Rain falls straight onto this cover, which closes the top of a patrol robot round the foot of its mast and carries two push buttons. The datum is the mast's axis and the flat top face round it.

- Body shape: a drum about a cross axis, 110 mm behind and 499 mm below the datum; 488 mm radius in the middle, about 449 mm at the sides.
- Neighbouring edges, each with a 2 mm gap: side panels at ±275 mm, rear hatch 283 mm behind, nose 175 mm below. Foam shuts the gaps at hatch and nose; a strip bonded under each side edge leads off the water that enters there.
- A mast flange of 150 mm diameter must pass through when the cover is fitted.
- Below the top face lies a 230 mm plate with six M5 threads on a 196 mm circle, and on it a rubber gasket; a ring clamps from above.
- The mast's own cover, 147 mm radius, stands on the top face.
- Buttons for 22.3 mm holes: 205 mm behind on the centre line, and 54 mm left, 168 mm behind.
- 120 a year.

A large shell with one open side suits vacuum forming, and ASA stands sunlight without paint. The finished wall is 3 mm thick, and the sheet draws upward over a single form. It thins as it stretches: carried down to the level of the nose edge all round, the form has about 0.53 m² of surface on a footprint of 0.29 m², or 1.8 times as much. A 3 mm sheet would average only 1.7 mm, so the sheet starts at 6 mm, which leaves about 3.3 mm on average, and is first blown into a bubble so that it stretches evenly.

The drum slopes away under the mast, so a raised plinth gives mast cover, clamp ring and buttons one flat face. Its radius of 157 mm round the mast runs into sides that close in toward the front, so the ledge beside the mast cover is 7.6 mm at its narrowest. The plinth runs back far enough to hold both buttons. Its walls lean by 6 degrees, so the shell leaves the form, and its upper edge is rounded by 7 mm. The rounding takes 6.3 mm of the ledge, so at the narrowest place the mast cover stands on the flat with 1.3 mm to spare.

After forming, the edges are trimmed to ±273 mm, 281 mm behind and 173 mm below, which gives the 2 mm gaps. The openings are routed: a 156 mm hole that passes the flange with 3 mm all round, six 5.5 mm clamping holes, and two of 22.3 mm. Because the clamp ring bears all round the large hole, the sheet needs no ribs there.

The part in CadQuery (millimetres):

```python
"""Top cover.

x to the robot's right, y forward, z up. The origin lies on the floor under the drive axle: the mast's axis is at y = 110, the flat top face at z = 664.
"""

import math
import cadquery as cq

WALL = 3
SEAM = 2  # gap between neighbouring covers
AXLE_Z = 165
DOME_Z, DOME_R = AXLE_Z, 488  # the body is a drum about the axle
DOME_EDGE = [(238, 468), (252, 455), (274, 449), (319, 434), (348, 414), (364, 390), (375, 352), (381, 200)]  # (x, radius) from the crease outward
DOME_BLEND = 12
SEAM_X = 274  # side panels meet the centre covers
HATCH_Y = -172  # seam between hatch and top cover
NOSE_Z = 490  # seam between top cover and nose
MAST_Y = 110
PLINTH_Z, PLINTH_R, PLINTH_DRAFT = 664, 157, 6
PLINTH_TAIL, PLINTH_TAIL_R = -55, 88
PLINTH_CORNER, PLINTH_CORNER_R = (105, 234), 40
STOP_AT, START_AT = (0, -95), (-54, -58)
BUTTON_HOLE = 22.3  # IEC 60947-5-1 panel hole
TOP_FLANGE_D = 150
CROWN_SCREW_R = 98
CLEAR = {3: 3.4, 4: 4.5, 5: 5.5, 6: 6.6, 8: 9}
FAR = 1000  # beyond any piece


def crowned(half, crown, back, blend):
    """A symmetric section: an arc through (0, crown), then the corners of half, closed along y = back."""
    mirrored = [(-x, y) for x, y in half]
    arc = cq.Edge.makeThreePointArc(
        cq.Vector(*half[0]), cq.Vector(0, crown), cq.Vector(*mirrored[0])
    )
    corners = [*mirrored, (-half[-1][0], back), (half[-1][0], back), *half[::-1]]
    sides = cq.Wire.makePolygon([cq.Vector(*p) for p in corners])
    face = cq.Face.makeFromWires(cq.Wire.assembleEdges([arc, *sides.Edges()]))
    return face.fillet2D(blend, [v for v in face.Vertices() if v.Y > back + 1]).outerWire()


def dome_section(depth=0):
    outline = crowned(DOME_EDGE, DOME_R, 0, DOME_BLEND)
    if depth:
        outline = outline.offset2D(-depth, "arc")[0]
    edges = outline.Edges()
    crown = max(edges, key=lambda e: e.Center().y)  # its centre lies beyond the axle, so it is revolved as a spline
    curve = cq.Edge.makeSpline(
        [crown.positionAt(k / 8) for k in range(9)],
        tangents=[crown.tangentAt(0), crown.tangentAt(1)],
    )
    rest = [e for e in edges if e is not crown]
    return cq.Sketch().face(cq.Wire.assembleEdges([curve, *rest]))


def dome(depth=0):
    return (
        cq.Workplane("XZ", origin=(0, 0, DOME_Z))
        .placeSketch(dome_section(depth))
        .revolve(200, (0, 0, 0), (1, 0, 0))
        .rotate((0, 0, DOME_Z), (1, 0, DOME_Z), -100)
    )


def plinth_plan(depth):
    """Tangents round the mast and the button deck behind it, and two rounded corners in front, below a display on the mast."""
    tail = math.asin((PLINTH_R - PLINTH_TAIL_R) / (MAST_Y - PLINTH_TAIL))
    side, front = PLINTH_R - depth, PLINTH_CORNER[1] + PLINTH_CORNER_R - depth
    rear_r = PLINTH_TAIL_R - depth
    knee = (side, MAST_Y - side * math.tan(tail / 2))
    foot = (rear_r * math.tan(math.pi / 4 - tail / 2), PLINTH_TAIL - rear_r)
    corners = [(foot, rear_r - 8), (knee, side), ((side - 12, front), PLINTH_CORNER_R - depth)]
    points = [p for p, _ in corners] + [(-x, y) for (x, y), _ in corners[::-1]]
    plan = cq.Sketch().face(cq.Wire.makePolygon([cq.Vector(*p) for p in points], close=True))
    for (_, y), radius in corners:
        pair = cq.selectors.BoxSelector((-FAR, y - 0.01, -1), (FAR, y + 0.01, 1))
        plan = plan.vertices(pair).fillet(radius).reset()
    return plan


def top_skin(depth=0):
    drop = 190
    foot_plan = plinth_plan(depth - drop * math.tan(math.radians(PLINTH_DRAFT)))
    plinth = (
        cq.Workplane("XY", origin=(0, 0, PLINTH_Z - depth))
        .placeSketch(plinth_plan(depth), foot_plan.moved(cq.Location(cq.Vector(0, 0, -drop))))
        .loft(ruled=True)
        .faces(">Z")
        .edges()
        .fillet(7 - depth)
    )
    return dome(depth).union(plinth)


slab = (
    cq.Workplane("XY")
    .box(2 * SEAM_X - SEAM, FAR, FAR, centered=(True, False, False))
    .translate((0, HATCH_Y + SEAM / 2, NOSE_Z + SEAM / 2))
)

cover = top_skin().intersect(slab).cut(top_skin(WALL))
cover = (
    cover.copyWorkplane(cq.Workplane("XY", origin=(0, MAST_Y, PLINTH_Z)))
    .circle((TOP_FLANGE_D + 6) / 2)
    .cutBlind(-5)
    .polarArray(CROWN_SCREW_R, 0, 360, 6)
    .circle(CLEAR[5] / 2)
    .cutBlind(-5)
)
cover = (
    cover.copyWorkplane(cq.Workplane("XY", origin=(0, 0, PLINTH_Z)))
    .pushPoints([STOP_AT, START_AT])
    .circle(BUTTON_HOLE / 2)
    .cutBlind(-5)
)

result = cover
```
